A glass door in a boat's windshield has a lower frame member between two uprights. Heights are from the door's bottom edge, depths from the glass's outer face.

- Space between the uprights: 594 mm. Their 3 mm thick ends cover this member up to height 49 at the bonding face and 44 at the back, 25 deep.
- The pane is 4.8 mm thick, with its edge at height 5. Its adhesive bead is 4 thick and covers heights 5 to 20; an open-cell spacer covers 43 to 49.
- Each upright is fixed by two ST4.2 × 19 tapping screws along the member, at heights 11 and 35, 12.4 deep.
- A soft seal, 9 wide and centred at height 7, sticks to the back.
- Water seeps through the spacer and collects above the bead. It must get away unseen; the uprights have weep holes at height 5.25, 20.5 deep.
- Salt spray, up to 70 °C. Quantity: 5,000 a year.

Both ends are plain saw cuts, because the uprights cover them. That makes this a simple extrusion: 6063 aluminium, sawn to 594 mm, drilled and powder coated.

The ledge lies 8.8 mm back, which is the glass plus the bead. Below the pane the outer wall runs forward as a 3 mm lip and leaves a 2 mm gap to the glass edge. The ledge, back and sloping inner wall are 1.6 mm thick.

Two screw ports grow from the ledge's inner side, at the heights of the screws. Their 3.3 mm bore lets an ST4.2 screw form its own thread, so nothing is tapped. Each port is slit on the side away from the ledge.

Two 8 mm drains go through the ledge, 250 mm either side of the middle. They are centred at height 24, so they start just above the bead and fall between the ports. Water drops into the hollow and leaves through the uprights.

CAD program (FreeCAD, mm):

```python
"""Bottom rail."""

import math

import FreeCAD as App
import Part
from FreeCAD import Vector

WIDTH = 600
DEPTH = 25
MARGIN = 49
PILOT_D = 3.3
LIP, EDGE_GAP = 3, 2  # frame edge, and sealant between it and the glass
GLASS_EDGE = LIP + EDGE_GAP
GLASS_T = 4.8
BOND_T = 4
BOND_W = 15
LEDGE = GLASS_T + BOND_T
RAIL_W, BACK_W, WALL, EDGE_R = MARGIN, 44, 1.6, 0.4
INNER_L = WIDTH - 2 * LIP  # between the side rails' ears
PORT_D, PORT_RISE, PORT_SLIT = 6.6, 2, 2  # screw ports
BOTTOM_PORTS = [(u, LEDGE + WALL + PORT_RISE) for u in (11, 35)]
DRAIN_D, DRAIN_XS = 8, (-250, 250)  # drain the gap between bead and spacer into the bottom rail
DRAIN_U = GLASS_EDGE + BOND_W + DRAIN_D / 2  # just above the bead
RAIL_END = Vector(0, 0, -INNER_L / 2)


def polygon_face(points):
    """Polygon at the rail's end."""
    corners = [RAIL_END + Vector(x, y, 0) for x, y in points]
    return Part.Face(Part.makePolygon(corners + corners[:1]))


def rounded_bar(face):
    """Bar along the rail, with its long edges rounded."""
    bar = face.extrude(Vector(0, 0, INNER_L))
    long_edges = [e for e in bar.Edges if abs(e.tangentAt(e.FirstParameter).z) > 0.99]
    return bar.makeFillet(EDGE_R, long_edges)


def add_ports(body, centres):
    """Screw ports, slit on the side away from their wall."""
    half = PORT_SLIT / 2
    outer_r, pilot_r = PORT_D / 2, PILOT_D / 2
    outer_y = math.sqrt(outer_r**2 - half**2)
    pilot_y = math.sqrt(pilot_r**2 - half**2)
    ports = []
    for u, v in centres:
        centre = RAIL_END + Vector(u, v, 0)
        outer_left = centre + Vector(-half, outer_y, 0)
        outer_right = centre + Vector(half, outer_y, 0)
        pilot_left = centre + Vector(-half, pilot_y, 0)
        pilot_right = centre + Vector(half, pilot_y, 0)
        section = Part.Wire([
            Part.Arc(outer_left, centre + Vector(0, -outer_r, 0), outer_right).toShape(),
            Part.LineSegment(outer_right, pilot_right).toShape(),
            Part.Arc(pilot_right, centre + Vector(0, -pilot_r, 0), pilot_left).toShape(),
            Part.LineSegment(pilot_left, outer_left).toShape(),
        ])
        ports.append(Part.Face(section).extrude(Vector(0, 0, INNER_L)))
    return body.multiFuse(ports).removeSplitter()


def hollow_rail():
    """Hollow rail with a lip and a bonding ledge; x runs in from the outer edge."""
    void = polygon_face(
        [(LIP - WALL, LEDGE), (RAIL_W, LEDGE), (BACK_W, DEPTH), (LIP - WALL, DEPTH)]
    ).makeOffset2D(-WALL, join=2)
    outside = polygon_face(
        [(0, 0), (LIP, 0), (LIP, LEDGE), (RAIL_W, LEDGE), (BACK_W, DEPTH), (0, DEPTH)]
    )
    return rounded_bar(outside).cut(rounded_bar(void))


rail = add_ports(hollow_rail(), BOTTOM_PORTS)
drains = [
    Part.makeCylinder(DRAIN_D / 2, WALL, Vector(DRAIN_U, LEDGE, x), Vector(0, 1, 0))
    for x in DRAIN_XS
]

result = rail.cut(drains)
Part.show(result)
```
